Please design the lower of two plates that form the centre of a folding quadcopter, 2,000 a year. From its centre, x runs across the skids and y along them. These neighbours have M2.5 threads facing it:

- pillars at (±10, ±73.7) and 28 mm out on both axes
- arm pivots at (±18, ±18)
- leg blocks at (±70, ±11), whose front faces at x = ±73.2 should be flush with the plate
- below it, rail hangers at x = ±23 and ±37, y = ±73.7

Plastic holders take 2.5 mm screws at (±63, ±8.5). Four more stand at radius 76.2 on the diagonals, with screws 9.65 and 18.95 mm from each diagonal, on its y-axis side. Each has two 2.3 mm pegs, 0.7 high, 8.5 mm nearer the centre than its screws.

With 30 N at a motor, a pivot presses down with about 140 N. Keep it light. Wiring must pass through.

The plate joins many points in one plane and must weigh little, so it is a flat 1.5 mm sheet, 146 x 167 mm, routed in phenolic laminate. That grade serves for fit and folding. For flight the same outline needs carbon-epoxy of 45 GPa or more, as phenolic is too soft.

All screw holes are 2.7 mm, clear of M2.5. The peg holes are blind, 2.5 mm wide and 0.8 deep. They clear the 0.7 mm pegs and leave 0.7 mm of sheet below. They open on the inner face, so the whole plate is cut in one set-up with that face up.

Windows take out weight between the loaded points. One lies under each arm, between its pivot and its holder, and leaves a strip of plate on either side. Four petal windows round an 8 mm centre hole let wiring through. Corners are rounded to 1 mm, and to 2 mm in the petals, for the router's cutter and to ease the stress there.

The model, in build123d:

```python
"""Lower plate."""

import math
from build123d import *

SHEET = 1.5
ROUTED_R = 1  # corners of all routed plates
CLEAR_D = 2.7
PLATE_EDGE = 73.2
PLATE_OUTLINE = [(PLATE_EDGE, 21.3), (69.8, 22.8), (59.3, 50), (62.2, 53.2), (42.7, 71.5), (42.7, 81), (40.3, 83.4), (22.7, 83.4), (20, 78.3)]
END_WINDOW = [(57.3, 8.5), (58.8, 10), (58.8, 15.3), (51, 20.7), (35, 12), (35, 6), (33.5, 4.5)]
ARM_WINDOW = [(60.3, 4.4), (57.5, 6.8), (53, 5.8), (49.5, 3.6), (47, 4), (39.5, 2.2)]
SIDE_WINDOW = [(63.8, 2.3), (61.3, 3.8), (60.8, 6), (47.8, 6), (47.3, 3.8), (45, 2.3)]
TRIANGLE = [(40, 13.3), (61, 13.3), (50.5, 21.3)]
PETAL = [(4.3, 8.7), (8.7, 4.3), (21, 5.5), (15.3, 15.3), (5.5, 21)]
PETAL_R, CENTRE_HOLE_D = 2, 8
INNER_PILLAR_R = 28
END_PILLAR = (10, 73.7)
SPARE_HOLES = [(16, 65.7), (47.2, 22.7)]
TIE_HOLE_X, TIE_HOLE_D = 42.6, 2
STANDOFF = (22.5, 47.3)
ARM_ANGLES = (315, 45, 135, 225)
ARM_PIVOT = 18  # in x and in y
ARM_HOLDER_R = 76.2
MOUTH_X, HOLDER_SCREW_X = 14.3, 4.65
PEG_Z = -8.5
PEG_HOLE_D = 2.5
PEG_HOLE_DEPTH = 0.8
SIDE_HOLDER_X, SIDE_SCREW_Y = 63, 8.5
BLOCK_X = 70
BLOCK_SCREW_Y = 11
RAIL_X = 30
HANGER_Y = END_PILLAR[1]
HANGER_SCREW_X = 7
PIVOT_R = math.hypot(ARM_PIVOT, ARM_PIVOT)


def both_halves(half):
    """An outline that is symmetric about X, from its upper half."""
    return half + [(x, -y) for x, y in reversed(half)]


def four_quarters(quarter):
    """An outline that is symmetric about X and Y, from its first quarter."""
    return both_halves(quarter + [(-x, y) for x, y in reversed(quarter)])


def four_corners(x, y):
    return [(x, y), (-x, y), (-x, -y), (x, -y)]


def rounded(points, radius=ROUTED_R):
    with BuildSketch() as shape:
        Polygon(*points, align=None)
        fillet(shape.vertices(), radius)
    return shape.sketch


def turned(x, y, angle):
    point = Vector(x, y).rotate(Axis.Z, angle)
    return point.X, point.Y


END_PILLARS = four_corners(*END_PILLAR)
PILLARS = END_PILLARS + [turned(INNER_PILLAR_R, 0, a) for a in range(0, 360, 90)]
STANDOFFS = four_corners(*STANDOFF)
BLOCK_SCREWS = four_corners(BLOCK_X, BLOCK_SCREW_Y)
SIDE_SCREWS = four_corners(SIDE_HOLDER_X, SIDE_SCREW_Y)
HANGERS = four_corners(RAIL_X, HANGER_Y)
HANGER_SCREWS = [(x + s * HANGER_SCREW_X, y) for x, y in HANGERS for s in (-1, 1)]
ARM_HANDS = [1 if a % 180 < 90 else -1 for a in ARM_ANGLES]  # the side of the tube on which its holder stands
ARM_PIVOTS = [turned(PIVOT_R, 0, a) for a in ARM_ANGLES]
ARM_HOLDER_SCREWS, ARM_HOLDER_PEGS = [[turned(ARM_HOLDER_R + z, hand * MOUTH_X + s * HOLDER_SCREW_X, a) for a, hand in zip(ARM_ANGLES, ARM_HANDS) for s in (-1, 1)]
                                      for z in (0, PEG_Z)]


def centre_plate_blank():
    """What the two centre plates share: outline, windows and holes."""
    with BuildSketch() as blank:
        add(rounded(four_quarters(PLATE_OUTLINE)))
        with PolarLocations(0, 2, 90):
            add(rounded(both_halves(END_WINDOW)), mode=Mode.SUBTRACT)
        with PolarLocations(0, 4, 45):
            add(rounded(both_halves(ARM_WINDOW)), mode=Mode.SUBTRACT)
        with PolarLocations(0, 2):
            add(rounded(both_halves(SIDE_WINDOW)), mode=Mode.SUBTRACT)
            add(rounded(TRIANGLE), mode=Mode.SUBTRACT)
            add(rounded([(x, -y) for x, y in reversed(TRIANGLE)]), mode=Mode.SUBTRACT)
        spare = [spot for hole in SPARE_HOLES for spot in four_corners(*hole)]
        with Locations(*PILLARS, *STANDOFFS, *BLOCK_SCREWS, *SIDE_SCREWS, *HANGER_SCREWS, *ARM_PIVOTS, *ARM_HOLDER_SCREWS, *spare):
            Circle(CLEAR_D / 2, mode=Mode.SUBTRACT)
        with PolarLocations(TIE_HOLE_X, 2):
            Circle(TIE_HOLE_D / 2, mode=Mode.SUBTRACT)
    return blank.sketch


def centre_plate(openings):
    """A centre plate, with its inner face up."""
    with BuildPart() as plate:
        with BuildSketch():
            add(centre_plate_blank())
            add(openings, mode=Mode.SUBTRACT)
        extrude(amount=SHEET)
        with Locations(*[(x, y, SHEET) for x, y in ARM_HOLDER_PEGS]):
            Hole(PEG_HOLE_D / 2, PEG_HOLE_DEPTH)
    return plate.part


with BuildSketch() as openings:
    Circle(CENTRE_HOLE_D / 2)
    with PolarLocations(0, 4):
        add(rounded(PETAL, PETAL_R))

result = centre_plate(openings.sketch)
```
